A window cleaning robot needs its base, 50,000 a year: it carries everything and closes the suction room, where 3 kPa pulls it onto wet glass. In mm, x/y from its centre and heights from the glass: a seal lip slides on an upright 172x177 wall, R33; two track drives screw down at ±57.7/±73, 12.3 high, their tracks passing 92x19.8 openings onto foam-sealed rims; the fan draws through the middle inside a 42 to 54 foam ring, takes screws 20 high at 38/-15, 30/28, -30/30, -31/-30 and 69/-39.2, and blows down at 95.5/-50. The shell is screwed on from below at 0/±98 and ±58/±98, 36 high; a wiping plate floats 2.5 on sprung 6.4 posts at ±96.5/±64.5; sensor arms pivot at ±84.6/±84.6, their rollers, 22 across, at ±98.7/±98.7, tank feet sit 20 high at ±78/±39.5, the main board 30 high at 55/±30, its pressure sensor's tube, 3 inside, over a nipple at 52/-3, 20.5 high, a 21.5x56x35 battery at -53/0 and a 20 speaker at 36/-99.

Suction loads the floor with 3 kPa x 29,500 mm² = 88 N, while dozens of bosses must keep their places. One injection moulding does both; PC-ABS is tough enough for tapping screws.

The floor is 2 mm thick and lies 3 mm off the glass. Ribs 1.6 mm thick, standing up to 15 mm above it, stiffen it between the drives. In the four corners it steps up to the deck, which carries the sensor arms. A 1.2 mm chamfer round the floor leads the seal lip on.

Air enters through 61 holes of 2.6 mm inside the foam ring. The seats for the drives' foam are sunk 1 mm, so that thicker foam fits and can follow the floor as it bends.

The six shell towers are hollow from below: a screwdriver passes up a 7 mm bore to a 2.5 mm seat. Four wider towers house the springs and guide the wiping plate's posts. Walls round the battery leave 3.5 mm for it to swell.

The model, in CadQuery:

```python
"""Chassis."""

import math
import cadquery as cq

WALL = 2
DRAFT = 0.75
PILOT = 2.4
CLEAR = 3.2
BOSS = 6.6
SMALL_PILOT = 1.8
RIM_Z = 12
TOWERS = [(x, y) for x in (-58, 0, 58) for y in (-98, 98)]  # shell screws
TOWER_Z, TOWER_D, TOWER_BORE, TOWER_SEAT = 36, 10.6, 7, 2.5
DECK_HALF, DECK_Z, BAND_Z, LIP_Z = 105.3, 10, 7.5, 14.2
LIPS = [(-80, -72.5), (-50, -8), (8, 50), (72.5, 80)]  # along each side, between the towers
PAN_X, PAN_Y, PAN_R, PAN_Z = 86, 88.5, 33, 3  # suction floor
ISLAND_X, ISLAND_Y = 62.2, 57.5  # beyond these the deck runs on over the suction room and carries the corner units
FLOOR_Z = PAN_Z + WALL
RIB_T, RIB_Y, RIB_Z, CROSS_RIB_Y, CROSS_RIB_Z = 1.6, 40.7, 19.5, 56, 20  # the ribs hold the floor up to the track wells against the vacuum
GRILLE_HOLE, GRILLE_STEP, GRILLE_RINGS = 2.6, 4.4, 4
PAD_POSTS = [(x, y) for x in (-96.5, 96.5) for y in (-64.5, 64.5)]
PAD_POST_D = 6.4
PAD_SEAT_Z = 23
PAD_BORE = 10.8
POD = 98.7
POD_ROOM = 14.5
ARM_L = 20
ARM_T = 3
ARM_Z = 12.2
PIVOT = POD - ARM_L * math.sqrt(0.5)
PIVOT_D = 5.4
STOP_R = 7.5
STOP_D = 4
TAIL_R = 14.5
TAIL_HALF = 2.1
SEAT_Y = 11.4
BACK_POST = -21.5
CORNER_BOARD_Z = 18
ARM_SPRING_Z = 14.4
ARM_SPRING = (0.5, 4.2, 7, 11.6, SEAT_Y - TAIL_HALF)
GAUGE = 146
WELL_L = 46
LUG_X = 57.7
LUG_Z = 12.3
GASKET_OUT = (54.2, 13.1, 1)
GASKET_IN = (WELL_L + 1, 9.9, 2)
GASKET_Z = FLOOR_Z - 1  # the seat is sunk, for foam thick enough to follow the floor as the vacuum bends it
BOWL_TOP = 22
BOWL_WALL = 1.8
SCROLL = (32, 34.5, 37)
OUTLET_W = 12.5
DUCT_BENDS, DUCT_SLANT, DUCT_Y, DUCT_W, DUCT_END, VENT_L = (37.5, 40.5), 41, -50, 10.4, 101.6, 11.5
VENT = (DUCT_END - VENT_L - 0.3, DUCT_END - 0.3, DUCT_Y - DUCT_W / 2 + 0.3, DUCT_Y + DUCT_W / 2 - 0.3)
BLOWER_EARS, DUCT_EAR = [(38, -15), (30, 28), (-30, 30), (-31, -30)], (69, -39.2)
BLOWER_SPOTS = [*BLOWER_EARS, DUCT_EAR]
SEAL_IN = 42
MAIN_Z = 30
FLOOR_POSTS = [(55, y) for y in (-30, 30)]
SENSOR_AT = (52, -3)
PORT_D = 3
NIPPLE_Z = 20.5
BOARD_PILOT, TIP_L = (57, 5), 3  # the pin enters the board before the tube meets its nipple
BATTERY, BATTERY_X, SWELL = (21.5, 56, 35), -53, 3.5  # four cells 503450, and their room to swell
SPEAKER_AT, SPEAKER_D, SPEAKER_T = (36, -99), 20, 2
TANK_FOOT, TANK_FOOT_Z = (78, 39.5), 20


def rounded(x0, x1, y0, y1, r=0, grow=0):
    plan = (
        cq.Sketch()
        .push([((x0 + x1) / 2, (y0 + y1) / 2)])
        .rect(x1 - x0 + 2 * grow, y1 - y0 + 2 * grow)
        .reset()
    )
    return plan.vertices().fillet(r).reset() if r else plan


def pad(plan, z0, z1, draft=DRAFT):
    """The plan drawn out from z0 to z1, narrowing on the way."""
    return cq.Workplane("XY", origin=(0, 0, z0)).placeSketch(plan).extrude(z1 - z0, taper=draft)


def post(spots, z0, z1, d, draft=DRAFT):
    """Round posts, d across at z0."""
    height = abs(z1 - z0)
    start, way = cq.Vector(0, 0, 0), cq.Vector(0, 0, 1 if z1 > z0 else -1)
    if draft:
        pin = cq.Solid.makeCone(d / 2, d / 2 - height * math.tan(math.radians(draft)), height, start, way)
    else:
        pin = cq.Solid.makeCylinder(d / 2, height, start, way)
    return cq.Workplane("XY", origin=(0, 0, z0)).pushPoints(spots).eachpoint(lambda loc: pin.moved(loc), True)


def bore(spots, z0, z1, d, draft=0):
    return post(spots, z0, z1, d, draft)


MIDDLE = [(0, 0)]


def pan(grow=0):
    return rounded(-PAN_X, PAN_X, -PAN_Y, PAN_Y, PAN_R + grow, grow)


def notched(half, room):
    """A square with round notches for the four rollers."""
    return (
        cq.Sketch()
        .rect(2 * half, 2 * half)
        .rarray(2 * POD, 2 * POD, 2, 2)
        .circle(room, mode="s")
        .reset()
        .clean()
        .vertices()
        .fillet(0.8)
        .reset()
    )


def islands(inset=0):
    size = PAN_R + 10
    return (
        cq.Sketch()
        .rarray(2 * (ISLAND_X + inset) + size, 2 * (ISLAND_Y + inset) + size, 2, 2)
        .rect(size, size)
        .reset()
        .vertices()
        .fillet(4 - inset)
        .reset()
    )


def basin():
    return pan(-WALL).face(islands(), mode="s")


def corner_seats():
    """Pivot, stop pin, spring seats and board post of one corner."""
    half, top = ARM_SPRING[1] / 2 + 0.3, ARM_SPRING_Z + ARM_SPRING[1] / 2
    seats = cq.Workplane("XY").union(post([(0, 0), (BACK_POST, 0)], RIM_Z, CORNER_BOARD_Z, PIVOT_D))
    seats = seats.union(post([(-STOP_R, 0)], RIM_Z, ARM_Z + ARM_T + 0.4, STOP_D, 0))
    for y in (-1, 1):
        seats = seats.union(pad(rounded(-TAIL_R - half - 1.3, -TAIL_R + half + 1.3, *sorted((y * 6.8, y * (SEAT_Y + 1.5)))), RIM_Z, top))
        seats = seats.cut(pad(rounded(-TAIL_R - half, -TAIL_R + half, *sorted((y * 4, y * (SEAT_Y + 0.04)))), top, RIM_Z))
        # With the arm held at its far stop, this ramp takes the spring in
        ramp = (
            cq.Workplane("YZ", origin=(-TAIL_R, 0, 0))
            .polyline([(y * (SEAT_Y - 0.1), top - 1.4), (y * (SEAT_Y + 0.8), top), (y * (SEAT_Y - 0.1), top)])
            .close()
            .extrude(half - 0.05, both=True)
        )
        seats = seats.cut(ramp)
    return seats.cut(bore([(0, 0), (BACK_POST, 0)], CORNER_BOARD_Z, RIM_Z, SMALL_PILOT))


def pointed_post(spot, top, d):
    """A pin on the floor that is d across under its conical tip."""
    foot = d + 2 * (top - TIP_L - FLOOR_Z) * math.tan(math.radians(DRAFT))
    return post([spot], FLOOR_Z, top - TIP_L, foot).union(post([spot], top - TIP_L, top, d, 11))


def duct(grow):
    """Plan of the air's way along the duct, from the scroll to the edge of the pan."""
    last, throat = SCROLL[2] + grow, OUTLET_W - SCROLL[2] + grow
    slant = math.radians(DUCT_SLANT)

    def duct_side(side, bend, y0):
        x, y1 = bend + side * grow * math.tan(slant / 2), DUCT_Y + side * (DUCT_W / 2 + grow)
        return [(x, y0), (x + (y0 - y1) / math.tan(slant), y1), (PAN_X, y1)]

    points = [*duct_side(-1, DUCT_BENDS[0], -last), *duct_side(1, DUCT_BENDS[1], throat)[::-1]]
    return cq.Sketch().polygon([*points, points[0]])


lugs = [(x, y) for x in (-LUG_X, LUG_X) for y in (-GAUGE / 2, GAUGE / 2)]
feet = [(a * TANK_FOOT[0], b * TANK_FOOT[1]) for a in (-1, 1) for b in (-1, 1)]
grille = MIDDLE + [(k * GRILLE_STEP * math.cos(math.pi * n / (3 * k)), k * GRILLE_STEP * math.sin(math.pi * n / (3 * k))) for k in range(1, GRILLE_RINGS + 1) for n in range(6 * k)]
cell = (BATTERY_X - (BATTERY[0] + SWELL) / 2, BATTERY_X + (BATTERY[0] + SWELL) / 2, -BATTERY[1] / 2 - 1, BATTERY[1] / 2 + 1)

# deck, with the dark band below it and the lips that locate the shell
chassis = pad(notched(DECK_HALF, POD_ROOM), DECK_Z, RIM_Z, 0)
chassis = chassis.union(pad(notched(DECK_HALF, POD_ROOM), DECK_Z, BAND_Z, 1))
chassis = chassis.cut(pad(notched(DECK_HALF - 1.6, POD_ROOM + 1.6), BAND_Z, DECK_Z, 0))
for turn in range(0, 360, 90):
    for span in LIPS:
        lip = pad(rounded(DECK_HALF - 1.7, DECK_HALF - 0.1, *span), RIM_Z, LIP_Z, 3)
        chassis = chassis.union(lip.rotate((0, 0, 0), (0, 0, 1), turn))

# the duct's vent, and its way out through the band
chassis = chassis.cut(pad(rounded(*VENT, 0, 1.15), DECK_Z, RIM_Z, 0))
chassis = chassis.cut(pad(rounded(DUCT_END, DECK_HALF + 1, DUCT_Y - VENT_L, DUCT_Y + VENT_L), BAND_Z, DECK_Z, 3))

# suction floor with its ribs, grille and track wells
chassis = chassis.union(pad(pan(), DECK_Z, PAN_Z, 1))
chassis = chassis.faces("<Z").edges().chamfer(1.2)  # lead-in for the skirt
chassis = chassis.cut(pad(basin(), RIM_Z, FLOOR_Z, 1))
chassis = chassis.cut(pad(pan(-WALL - 0.2).face(islands(WALL), mode="i"), PAN_Z, DECK_Z, 1))
for y in (-RIB_Y, RIB_Y):
    chassis = chassis.union(pad(rounded(0.5 - PAN_X, PAN_X - 0.5, y - RIB_T / 2, y + RIB_T / 2), FLOOR_Z, RIB_Z))
for x, half, top in ((cell[1] + RIB_T / 2, RIB_Y, RIB_Z), *[(x, *rib) for x in (-LUG_X, LUG_X) for rib in ((GAUGE / 2, RIM_Z), (CROSS_RIB_Y, CROSS_RIB_Z))]):
    chassis = chassis.union(pad(rounded(x - RIB_T / 2, x + RIB_T / 2, -half, half), FLOOR_Z, top))
chassis = chassis.cut(pad(duct(BOWL_WALL + 0.4), CROSS_RIB_Z, RIM_Z))  # the duct crosses the ribs
chassis = chassis.union(post(MIDDLE, FLOOR_Z, FLOOR_Z + 1.2, SEAL_IN - 0.2, 0))
chassis = chassis.cut(bore(MIDDLE, FLOOR_Z + 1.2, FLOOR_Z, SEAL_IN - 2.6))
chassis = chassis.cut(bore(grille, PAN_Z, FLOOR_Z, GRILLE_HOLE))
for y in (-GAUGE / 2, GAUGE / 2):
    chassis = chassis.cut(pad(rounded(-WELL_L, WELL_L, y - GASKET_IN[1], y + GASKET_IN[1], GASKET_IN[2]), PAN_Z, FLOOR_Z, 0))
    chassis = chassis.cut(pad(rounded(-GASKET_OUT[0], GASKET_OUT[0], y - GASKET_OUT[1], y + GASKET_OUT[1], GASKET_OUT[2]), FLOOR_Z, GASKET_Z, 0))

# pressure nipple and the main board's pilot
chassis = chassis.union(pointed_post(SENSOR_AT, NIPPLE_Z, PORT_D + 0.6))
chassis = chassis.cut(bore([SENSOR_AT], PAN_Z, NIPPLE_Z, 1.8, DRAFT))
chassis = chassis.union(pointed_post(BOARD_PILOT, MAIN_Z + 8.5, CLEAR - 0.4))

# screw bosses
for spots, top in ((lugs, LUG_Z), (BLOWER_SPOTS, BOWL_TOP - WALL), (FLOOR_POSTS, MAIN_Z), (feet, TANK_FOOT_Z)):
    chassis = chassis.union(post(spots, FLOOR_Z, top, BOSS))
    chassis = chassis.cut(bore(spots, top, top - 11 if spots is FLOOR_POSTS else FLOOR_Z, PILOT, DRAFT))
chassis = chassis.cut(bore(FLOOR_POSTS, PAN_Z, MAIN_Z - 12.5, 3.4, DRAFT))

# battery pocket and speaker holder
chassis = chassis.union(pad(rounded(*cell, 0, RIB_T), FLOOR_Z, RIM_Z))
chassis = chassis.union(pad(rounded(cell[0] + 1, cell[1] + RIB_T, cell[2] - RIB_T, cell[3] + RIB_T), FLOOR_Z, CROSS_RIB_Z))
chassis = chassis.cut(pad(rounded(*cell), CROSS_RIB_Z, FLOOR_Z))
x, y = SPEAKER_AT
for side in (-1, 1):
    chassis = chassis.union(pad(rounded(*sorted((x + side * (SPEAKER_D / 2 - 1.5), x + side * (SPEAKER_D / 2 + 1.8))), y - 1.6, y + SPEAKER_T + 1.6), RIM_Z, RIM_Z + 13))
chassis = chassis.cut(pad(rounded(x - SPEAKER_D / 2, x + SPEAKER_D / 2, y, y + SPEAKER_T, grow=0.15), RIM_Z + 13, RIM_Z))

# hollow towers for the shell screws and the pad springs
chassis = chassis.union(post(TOWERS, RIM_Z, TOWER_Z, TOWER_D, 1))
chassis = chassis.cut(bore(TOWERS, DECK_Z, TOWER_Z - TOWER_SEAT, TOWER_BORE, 1))
chassis = chassis.cut(bore(TOWERS, TOWER_Z - TOWER_SEAT, TOWER_Z, CLEAR))
chassis = chassis.union(post(PAD_POSTS, RIM_Z, PAD_SEAT_Z + WALL, PAD_BORE + 3.2, 1))
chassis = chassis.cut(bore(PAD_POSTS, DECK_Z, PAD_SEAT_Z, PAD_BORE, 1))
chassis = chassis.cut(bore(PAD_POSTS, PAD_SEAT_Z, PAD_SEAT_Z + WALL, PAD_POST_D + 0.05))
chassis = chassis.cut(bore(PAD_POSTS, PAD_SEAT_Z, PAD_SEAT_Z + 0.6, PAD_POST_D + 1.2, 45))

seats = corner_seats().rotate((0, 0, 0), (0, 0, 1), 45).translate((PIVOT, PIVOT, 0))
for k in range(4):
    chassis = chassis.union(seats.rotate((0, 0, 0), (0, 0, 1), 90 * k))

result = chassis
```
